A suction tool lifts food packs of uneven height. Each cup hangs on a steel stem that must give way 15 mm upward; this part guides that stem.

Depths are below the tool's 8 mm mounting plate.
- Plate: two countersunk M4 × 16 screws, 16 mm apart across the middle, on a line square to the pin and the air fitting.
- Stem: 11.9 mm. Its top is at 55 mm when down, 40 mm when up.
- A 3 mm cross pin in the stem, on one side, moves from 59.5 to 44.5 mm. It must end the stroke and keep the stem from turning.
- An air fitting, 10 mm across its hexagon's corners, stands out on the other side and moves from 72 to 57 mm.
- Spring: 10.7 mm outside, 50 mm free, 0.18 N/mm. It should press with 2 to 4 N when down, 7 N at most when up.
- Room: 31 mm across, 87 mm deep.
- No grease above food.
- 1,200 a year.

Steel has to slide here without grease, which points to acetal. The block is turned from bar, 28 mm across and 86 mm long, then slotted.

The bore is 12 mm, for 0.1 mm of play, and 66 mm deep from below. With the stem down, 31 mm of it is in the bore: the lowest 8.5 mm is held all round, and above that the window's edges guide it on the air fitting's side. The bore ends 20 mm under the plate, so the spring is 35 mm long at rest and 20 mm at full stroke: 15 × 0.18 = 2.7 N, rising to 5.4 N. The solid top takes two M4 threads, 10 mm deep, for the 8 mm of screw that comes through the plate.

A slot 18 mm long holds the 3 mm pin, and 18 − 3 gives the 15 mm stroke. At 3.2 mm wide it also stops the stem from turning. On the other side a window 11 mm wide and 26 mm long leaves 0.5 mm round the air fitting's hexagon all the way. No socket goes in there, so the fitting's designer is asked for a kind that takes a hexagon key through its bore. A chamfer at the mouth helps the stem in.

A window 13 mm wide and 28 mm long would leave more room round the fitting, but it would be wider than the bore and reach above the stem's top when down. Only the lowest 7.5 mm would guide the stem on that side. The top could lean out into the window, and the load on the pin tips it that way: by up to 0.8°, where a full bore would allow 0.2°. The stem might then jam when a pack meets the cup's edge.

The edges of the 11 mm window hold the stem right up to its top. They let it out by √(6² − 5.5²) − √(5.95² − 5.5²) = 0.13 mm at most. With 0.05 mm at the mouth, that is 0.18 mm over 31 mm, or 0.3°. A pack under the cup's edge, 23 mm off the axis, presses the stem against mouth and edges with 23 / 31 = 0.74 of its push. The stem wedges between the edges, which makes the friction there 2.5 times as great. At a coefficient of 0.2, friction takes 0.2 × 0.74 × (1 + 2.5) = 0.52 of the push, so the stem still slides. Dry acetal on steel can reach 0.35, though. Friction then takes 0.35 × 0.74 × (1 + 2.5) = 0.91 of the push, and the stem only just slides. So the first blocks must be tried with a pack under the cup's edge.

The part in CadQuery (millimetres):

```python
"""Stem block."""

import cadquery as cq

LEAD = 0.5  # lead-in chamfer
PITCH = {2.5: 0.45, 3: 0.5, 4: 0.7, 5: 0.8, 6: 1, 8: 1.25}
STEM_D = 12
BLOCK_D, BLOCK_L, BLOCK_HOLES, BLOCK_DEPTH, WINDOW_W = 28, 86, [(0, -8), (0, 8)], 66, 11  # the window is narrower than the stem, so that its edges guide it
STEM_IN = 31
STEM_STROKE = 15
STOP_DOWN = 4.5
PORT_DOWN = 17
STOP_D = 3
STOP_SLOT = 3.2


def drill(body, places, d, depth):
    return body.cut(cq.Workplane("XY").pushPoints(places).circle(d / 2).extrude(-depth))


def tap_blind(body, places, size, depth):
    body = drill(body, places, size, depth)
    return drill(body, places, size - PITCH[size], depth + 2 * PITCH[size])


BLOCK_SLOTS = [  # side, middle, length and width: the fitting's window, and the slot that ends the stroke
    (-1, STEM_IN - BLOCK_L - PORT_DOWN + STEM_STROKE / 2, STEM_STROKE + WINDOW_W, WINDOW_W), (1, STEM_IN - BLOCK_L - STOP_DOWN + STEM_STROKE / 2, STEM_STROKE + STOP_D, STOP_SLOT)]


piece = cq.Workplane("XY").circle(BLOCK_D / 2).extrude(-BLOCK_L).faces("<Z or >Z").edges().chamfer(LEAD)
piece = tap_blind(piece, BLOCK_HOLES, 4, 10)
piece = piece.cut(cq.Workplane("XY", origin=(0, 0, -BLOCK_L)).circle(STEM_D / 2).extrude(BLOCK_DEPTH))
piece = piece.faces("<Z").edges(cq.selectors.RadiusNthSelector(0)).chamfer(LEAD)
for side, z, length, width in BLOCK_SLOTS:
    piece = piece.cut(cq.Workplane("YZ").center(0, z).slot2D(length, width, 90).extrude(side * BLOCK_D))

result = piece
```
